This lid closes a small water tank inside a floor robot for good. The tank is polypropylene with 2 mm walls.

Datum: the robot's centre on the floor; x left, y rear, in mm. The rim is flat, 71 up. Its outer edge lies 0.24 outside this outline, whose corners are rounded by 4: (72, 55), (91, 44), (161, 44), (148, 77), (126, 90), (126, 110), (98, 137), (83, 124), (83, 84), (72, 70). The shell's deck is above, at 75.5.

A dock fills the tank, and a relief valve in its floor opens at 0.1 bar. Air must get out as the tank fills, and in as a pump draws the water out. For this there is a bought watertight membrane, 10 mm across and 0.3 thick, to be welded on at (110, 70). The robot tilts and gets knocked, and nothing may leak onto the electronics. 200,000 a year.

A permanent, watertight joint to a polypropylene tank calls for the same plastic and a weld, so the lid is moulded in PP. It is a flat plate, 2 thick, whose edge meets the rim's outer edge. Its top at 73 leaves 2.5 under the deck, enough for the membrane.

A rib, 2 wide and 1 high, runs under the plate's edge, over the rim. A hot plate melts 0.5 off the rib and 0.5 off the rim, so the lid sinks by 1 as it is welded and the plate's underside ends at 71. The program draws it there with the rib still whole, and so 1 deep in the rim. A plate that lay flat on the rim would have nothing to spare for melting, and the weld wouldn't be sure to be tight.

The welder's nests place the lid. A lip inside the tank's walls could do so too, but one 2 deep would reach 1 below the rib and meet the hot plate first, and with under 0.1 of play it would leave the melt no room.

At 0.1 bar the water pushes on 43 cm² with 0.01 MPa × 4,300 mm² = 43 N. The whole plate fits in a circle of 57 in radius. Held at its edge, even a disc of that size would see only 0.75 × 0.01 × (57 / 2)² = 6.1 MPa, and PP yields at about 30, so the plate needs no ribs to stiffen it.

A 2 mm hole under the membrane lets air out as the dock fills and in as the pump draws. Only 3 mm² of the membrane lie over it, so the dock must fill slowly enough to keep the air under 0.1 bar, or the relief valve opens early. The membrane has 4 all round the hole to be welded on.

CAD program (FreeCAD, mm):

```python
"""Tank lid."""

import math

import FreeCAD as App
import Part
from FreeCAD import Vector

WALL = 2
TANK_TOP = 71
VENT = (110, 70)


def outline(corners, z, inset=0):
    """A polygon, counterclockwise, with rounded corners (x, y, r); its sides move in by inset."""
    arcs = []
    for before, corner, after in zip(corners[-1:] + corners[:-1], corners, corners[1:] + corners[:1]):
        x, y, r = corner
        point = Vector(x, y, z)
        back = (Vector(before[0], before[1], z) - point).normalize()
        ahead = (Vector(after[0], after[1], z) - point).normalize()
        bisector = (back + ahead).normalize()
        half = back.getAngle(ahead) / 2
        centre = point + bisector * (r / math.sin(half))
        tangent = r / math.tan(half)
        convex = ahead.cross(back).z > 0
        radius = r - inset if convex else r + inset
        start = centre + (point + back * tangent - centre).normalize() * radius
        end = centre + (point + ahead * tangent - centre).normalize() * radius
        arcs.append((start, centre - bisector * radius, end))

    edges = []
    for arc, following in zip(arcs, arcs[1:] + arcs[:1]):
        edges.append(Part.Arc(*arc).toShape())
        edges.append(Part.LineSegment(arc[2], following[0]).toShape())
    return Part.Face(Part.Wire(edges))


def tank_plan(inset=0):
    return outline([(72, 55, 4), (91, 44, 4), (161, 44, 4), (148, 77, 4), (126, 90, 4), (126, 110, 4), (98, 137, 4), (83, 124, 4), (83, 84, 4), (72, 70, 4)], TANK_TOP, inset)


lid = tank_plan(-0.25).extrude(Vector(0, 0, WALL))

# the weld's rib, drawn whole: 0.5 of it melts, and 0.5 of the rim
rib = tank_plan(-0.25).extrude(Vector(0, 0, -1))
rib = rib.cut(tank_plan(WALL - 0.25).extrude(Vector(0, 0, -1)))
lid = lid.fuse(rib).removeSplitter()

vent = Part.makeCylinder(2 / 2, WALL, Vector(VENT[0], VENT[1], TANK_TOP))
result = lid.cut(vent)

Part.show(result)
```
